Please design the link that carries a calf motor's push and pull down to a robot's ankle. It connects two bought male rod ends whose ball centres must stand 302 mm apart.

- Lower end: M8, 42 mm from ball centre to thread tip, 21 mm of thread, jam nut 4 mm thick.
- Upper end: M10, 48 mm from ball centre to thread tip, 26 mm of thread, jam nut 5 mm thick.

The motor gives 150 Nm on 42 mm levers that swing up to 45°, so the link sees 5.1 kN in both directions at every hard step. The length has to be set at assembly to bring the sole square, with ordinary spanners. Robots work in dry rooms. Yearly need: 60.

Hexagon bar already has spanner flats, so the part is only sawn to length, drilled and tapped. With 12 mm of each rod end screwed in, the bar is 302 − 42 − 48 + 24 = 236 mm long. Threads 17 mm deep let each end go in 5 mm further for adjustment.

I took 42CrMo4, quenched and tempered to 1000 MPa, 13 mm across flats. It is bought in that state, so sawing, drilling and tapping remain the only work. As a plain hexagon between balls 302 mm apart it holds about 39 kN against buckling, 7.6 times the load.

The weakest section is round the M10 thread. There 68 mm² remain, which gives 75 MPa at 5.1 kN. The wall at the flats is only 1.5 mm, which is the price of a slim bar.

This section decides the material, because the load reverses at every hard step. The notch of a cut thread raises the 75 MPa about threefold, to 225 MPa. 7075-T6 would hold 13 kN against buckling, but endures only about 160 MPa: such a bar could crack at the M10 thread in time and let the robot fall. The steel endures about 450 MPa, twice the stress. For that the bar weighs 250 g instead of 90 g, and it needs a film of oil against rust, which is enough in dry rooms.

The part in CadQuery (millimetres):

```python
"""Ankle rod. Hexagon bar of 42CrMo4, quenched and tempered to 1000 MPa, tapped for a rod end at each end."""

import math
import cadquery as cq

ANKLE_Z = 88
PITCH = {2.5: 0.45, 3: 0.5, 4: 0.7, 5: 0.8, 6: 1, 8: 1.25, 10: 1.5, 12: 1.75, 16: 1}
TAP_DRILL = {2.5: 2.05, 3: 2.5, 4: 3.3, 5: 4.2, 6: 5, 8: 6.8, 10: 8.5, 12: 10.2}
WASHER_T = 1.5
SHIM_T = 1
CALF_DRIVE = (2, 388)
ANKLE_LEVER = 42
ANKLE_CRANK_T = 7
ANKLE_LUG_X = -4
CALF_DRIVE_AT = cq.Vector(23, *CALF_DRIVE)
ROD_ENDS = {8: (13, 8, 24, 6, 42, 21), 10: (16, 9, 29, 7, 48, 26)}  # ISO 12240-4 series E: diameters and widths of ball and eye, length, thread
FOOT_END = 8
CRANK_END = 10
ANKLE_ROD_HEX = 13
ROD_END_IN = 12
BALL_W, CRANK_BALL_W = ROD_ENDS[FOOT_END][1], ROD_ENDS[CRANK_END][1]


def tapped(body, face, size, depth):
    """A blind thread into the middle of an end face, drilled three pitches deeper."""
    return body.faces(face).workplane(origin=(0, 0, 0)).cboreHole(TAP_DRILL[size], size, depth, depth + 3 * PITCH[size])


ANKLE_BALLS = (
    cq.Vector(ANKLE_LUG_X + SHIM_T + BALL_W / 2, ANKLE_LEVER, ANKLE_Z),
    cq.Vector(CALF_DRIVE_AT.x + ANKLE_CRANK_T + WASHER_T + CRANK_BALL_W / 2, CALF_DRIVE[0] + ANKLE_LEVER, CALF_DRIVE[1]),
)
ANKLE_ROD_L = round((ANKLE_BALLS[1] - ANKLE_BALLS[0]).Length) - ROD_ENDS[FOOT_END][4] - ROD_ENDS[CRANK_END][4] + 2 * ROD_END_IN
ANKLE_ROD_THREAD = 17

rod = cq.Workplane("XY").polygon(6, ANKLE_ROD_HEX / math.cos(math.radians(30))).extrude(ANKLE_ROD_L)
rod = tapped(rod, "<Z", FOOT_END, ANKLE_ROD_THREAD)
rod = tapped(rod, ">Z", CRANK_END, ANKLE_ROD_THREAD)

result = rod
```
